The starboard sonar leg of a survey boat is a welded aluminium frame. This slanting member runs from the fork head at its foot to the rear pivot plate.

Datum: the centre of its foot, on the fork head's level top; aft and up positive.
- Fork head: its top is 110 mm wide and ends 34 mm behind the datum. It has an 8 mm drain hole under the foot.
- Pivot plate: upright, 46 mm wide. Its front face is 331 mm aft, and the member's axis meets it 395 mm up.
- A junction bottle lies along the forward, upper side, on two M6 screws 70 mm apart. Their middle is 125 mm down the axis from the plate. The screws are 16 mm long and enter from the opposite side.
- A blow to the sonar loads the pivot plate with 800 N, up or down.
- Sea water runs in and must run out.
- 12 a year.

Its neighbours are aluminium and it is welded to both, so I saw it from 6063 box tube, 40 × 40 × 3 mm. On the 46 mm plate that leaves 3 mm on each side for the weld.

The run is √(331² + 395²) = 515 mm, at 40° from upright. One end is mitred to sit level on the fork head, the other to stand flat against the plate. The open foot lies over the drain hole, so water leaves the tube.

The blow bends it most at the foot: 800 N × 0.33 m / 5.1 cm³ = 52 MPa. Beside a weld this alloy keeps only about 65 MPa, so the wall shouldn't be thinner.

The bottle's screws are too short to cross the tube. Their heads pass through 11 mm holes in the rear wall and bear inside on the front wall, which has 6.6 mm holes.

CAD program (FreeCAD, mm):

```python
"""Starboard stay. The origin is the brief's datum, but z runs up the member's axis, and x points square to it, aft and down."""

import math
import FreeCAD as App
import Part
from FreeCAD import Vector

Z = Vector(0, 0, 1)
SIDES = (1, -1)  # port, starboard
CLEAR = {3: 3.4, 4: 4.5, 5: 5.5, 6: 6.6, 8: 9, 10: 11, 12: 13}
RAIL_TUBE = (40, 40, 3, 3)
RAIL_Y = (270, 770)
BUSH_FLANGE = 1
STAY_FLOAT = 3
DEPTH_HOLE = {1: 90, -1: 0}  # the hole that each leg hangs in
UPRIGHT_FOOT = 460
STAY_PLATE = (46, 160, 6)
STAY_DROP = 65
STAY_FOOT_Y = 408
BOTTLE_AT, BOTTLE_SCREW = 125, 35  # down the stay


def tan(degrees):
    return math.tan(math.radians(degrees))


def bores(shape, d, points, way, depth):
    for at in points:
        shape = shape.cut(Part.makeCylinder(d / 2, depth, at, way))
    return shape


def both(half, middle=0):
    return middle - half, middle + half


def mitred(bar, width, height, ends, mitres=(0, 0)):
    """A bar along z between two saw cuts, each turned about y by its mitre."""
    (low, high), (low_tan, high_tan) = ends, [tan(mitre) for mitre in mitres]
    corners = [
        Vector(-width, -height, low - width * low_tan),
        Vector(width, -height, low + width * low_tan),
        Vector(width, -height, high + width * high_tan),
        Vector(-width, -height, high - width * high_tan),
    ]
    side_face = Part.Face(Part.makePolygon(corners + corners[:1]))
    return bar.common(side_face.extrude(Vector(0, 2 * height, 0)))


def box_tube(tube, ends, mitres=(0, 0)):
    """A length of box section (w along x, h along y, wall, corner radius) along z."""
    w, h, wall, radius = tube
    bottom, length = ends[0] - 300, ends[1] - ends[0] + 600
    outer = Part.makeBox(w, h, length, Vector(-w / 2, -h / 2, bottom))
    outer = outer.makeFillet(radius, [e for e in outer.Edges if e.BoundBox.ZLength > length / 2])
    inner = Part.makeBox(w - 2 * wall, h - 2 * wall, length, Vector(wall - w / 2, wall - h / 2, bottom))
    if radius > wall:
        inner = inner.makeFillet(radius - wall, [e for e in inner.Edges if e.BoundBox.ZLength > length / 2])
    return mitred(outer.cut(inner), w, h, ends, mitres)


STAY_PLATE_Y = RAIL_Y[1] - RAIL_TUBE[0] / 2 - 2 * BUSH_FLANGE - STAY_FLOAT  # its aft face
STAY_RUN = {s: Vector(0, STAY_PLATE_Y - STAY_PLATE[2] - STAY_FOOT_Y, UPRIGHT_FOOT - DEPTH_HOLE[s] - STAY_DROP) for s in SIDES}
STAY_MITRES = {s: (math.degrees(run.getAngle(Z)), math.degrees(run.getAngle(Z)) - 90) for s, run in STAY_RUN.items()}
side = -1

stay = box_tube(RAIL_TUBE, (0, STAY_RUN[side].Length), STAY_MITRES[side])
for d, depth in ((CLEAR[6], RAIL_TUBE[0]), (11, RAIL_TUBE[2])):  # the screws' heads pass the outer wall
    points = [Vector(RAIL_TUBE[0] / 2, 0, z) for z in both(BOTTLE_SCREW, STAY_RUN[side].Length - BOTTLE_AT)]
    stay = bores(stay, d, points, Vector(-1, 0, 0), depth)

result = stay
Part.show(result)
```
